A half bridge fed from 390 V needs isolation and a step down to 12 V at 71 A, at about 110 kHz, with reinforced insulation between mains and output. From the part's middle, the board offers six 2.4 mm holes at −14 mm along, spaced 5.2 mm from −13 to 13 across, and two 1.6 mm holes at 14 mm along, −3 and 9 across. Neighbours begin 18.5 mm along on the mains side, and at −19 and 19.7 mm across; fan air passes over the top on its way to heat sinks. The supplier will buy 200,000 a year.

The half bridge applies half of 390 V, and 195 / 16 = 12.2 V, so the turns ratio is 16:1:1 with a centre-tapped secondary for two rectifier switches.

A low PQI35/23 ferrite core is bought ready wound. On its 34 × 35 mm base it fits between the neighbours, and at 26 mm high it leaves most of the air's path open. The round winding shows at both ends of the core, where the air cools it.

The secondaries are foil and end in six leads 2.1 mm thick, which spread the 71 A over the board's copper. The two primary leads are 1.3 mm. The rows stand 28 mm apart, one on each side of the core, so the mains and output pins are 26 mm apart face to face.

The part in CadQuery (millimetres):

```python
"""Transformer. An upright PQI35/23 core on a base plate. Its foil secondaries end in the six thick leads."""

import cadquery as cq

BOARD_T = 1.6
TRANSFORMER_LEADS = [(14, 9, 1.6), (14, -3, 1.6)] + [(-14, -13 + 5.2 * i, 2.4) for i in range(6)]


def leads(places, length=BOARD_T + 1):
    pins = cq.Workplane("XY")
    for x, y, hole in places:
        pins = pins.union(cq.Workplane("XY").moveTo(x, y).circle(hole / 2 - 0.15).extrude(-length))
    return pins


result = (
    cq.Workplane("XY")
    .box(34, 35, 3, centered=(True, True, False))
    .union(cq.Workplane("XY", origin=(0, 0, 14.5)).box(26, 35, 23))
    .union(cq.Workplane("XY", origin=(0, 0, 14.5)).cylinder(13, 15.5))
    .union(leads(TRANSFORMER_LEADS))
)
```
